We need the side wall of a tracked carrier's hull, 120 a year. It closes the ends of the folded deck, bow and belly plates, all 4 mm thick. With x forward and z above the floor, their outer faces run through (-890, 537), (-890, 210), (-800, 140), (640, 140), (755, 330), (895, 346), (914, 421) and (450, 537). Outside bend radii are 9, and 5 in the hollow at (755, 330).

A drive housing of 105 diameter passes through at (-796, 315), with six M10 screws on a 135 circle, the first straight ahead of its centre. An air louvre sits at (-608, 315): 115.6 bore, four M4 screws on a 105 square.

Track frame pads are welded on at (-480, 265), (-22, 265) and (378, 335). Each has four M10 threads, 36 apart along x and 96 along z, and an 8 mm dowel 48 above its centre. They are tapped and reamed in place. The track brings 5 kN upward, 135 outside the wall, and up to 7.3 kN of pull at the drive. The wall doesn't carry this alone: inside, an 8 mm doubler, 180 long and 220 high, is welded on round the drive, with an upright rib at its front edge, and a gusset at x = -480 and bulkheads at x = -22 and 412 stiffen the wall at the pads. It stands in rain and mud.

The wall has to match the edges of three folded plates, so a flat blank is enough. I cut it by laser from 4 mm S235, the same thickness as the plates, which suits an even weld all round.

The outline follows the given points. Its corners are rounded to 9, and to 5 in the hollow, so that its edge runs flush with the bends. The nose's top corner and the stern's stay sharp, as no plate bends there.

The housing hole is 105.5, which leaves 0.25 a side, and its screw holes are 11 for M10. The louvre gets its 115.6 bore and four 4.5 holes.

Behind every pad thread and dowel I cut a 13 mm hole. It lets tap and reamer run out, and the five holes at each station show the welder where the pad goes. Everything is cut in one setting, so the holes for drive and pads keep their distance from each other.

CAD program (CadQuery, mm):

```python
"""Hull side."""

import math
import cadquery as cq

PLATE = 4
BEND_R = 5
DECK_Z, KNEE_X, SLOPE_ANGLE, SLOPE_L, NOSE_H = 537, 450, 14, 478, 78
STERN_X = -890
BELLY_Z = 140
BELLY_X = (-800, 640)
STERN_Z = 210
THROAT = (755, 330)
BULKHEAD_X = (-22, 412)
GUSSET_X = -480
OUTLET_AT = (-608, 315)
VENT_D = 115.6
VENT_HOLES = 105
OUTRIGGERS = ((GUSSET_X, 265, 0), (BULKHEAD_X[0], 265, 0), (378, 335, 90))  # x and z of the track frame pads; the third value isn't used here
FOOT_BOLTS = (36, 96)
SPROCKET_X = -796
SPROCKET_Z = 315
HOUSING_D = 105
HOUSING_PCD = 135


def polar(r, angle):
    return r * math.cos(math.radians(angle)), r * math.sin(math.radians(angle))


def grid(dx, dy):
    return [(x * dx / 2, y * dy / 2) for x in (-1, 1) for y in (-1, 1)]


def circle_of(pcd, count, start=0):
    return [polar(pcd / 2, start + 360 * k / count) for k in range(count)]


def on_slope(along, above=0):
    c, s = polar(1, SLOPE_ANGLE)
    return KNEE_X + along * c + above * s, DECK_Z - along * s + above * c


def around(centre, points):
    return [(centre[0] + x, centre[1] + z) for x, z in points]


NOSE_TOP, NOSE_LOW = on_slope(SLOPE_L), on_slope(SLOPE_L, -NOSE_H)
HOUSING_HOLES = circle_of(HOUSING_PCD, 6)
VENT_SCREWS = grid(VENT_HOLES, VENT_HOLES)
DOWEL_AT = (0, FOOT_BOLTS[1] / 2)

r = BEND_R + PLATE
# corners (x, z) or (x, z, radius)
corners = [(STERN_X, DECK_Z), (STERN_X, STERN_Z, r), (BELLY_X[0], BELLY_Z, r), (BELLY_X[1], BELLY_Z, r), (*THROAT, BEND_R),
           (*NOSE_LOW, r), NOSE_TOP, (KNEE_X, DECK_Z, r)]
pad_holes = [p for x, z, _ in OUTRIGGERS for p in around((x, z), grid(*FOOT_BOLTS) + [DOWEL_AT])]

side = (
    cq.Workplane("XZ")
    .polyline([c[:2] for c in corners])
    .close()
    # for the drive housing
    .pushPoints([(SPROCKET_X, SPROCKET_Z)])
    .circle(HOUSING_D / 2 + 0.25)
    .pushPoints(around((SPROCKET_X, SPROCKET_Z), HOUSING_HOLES))
    .circle(5.5)
    .pushPoints([OUTLET_AT])
    .circle(VENT_D / 2)
    .pushPoints(around(OUTLET_AT, VENT_SCREWS))
    .circle(2.25)
    # they place the frame pads, and let tap and reamer run out
    .pushPoints(pad_holes)
    .circle(6.5)
    .extrude(PLATE / 2, both=True)
)
for x, z, radius in (c for c in corners if len(c) == 3):
    side = side.edges(cq.selectors.NearestToPointSelector((x, 0, z))).fillet(radius)

result = side
```
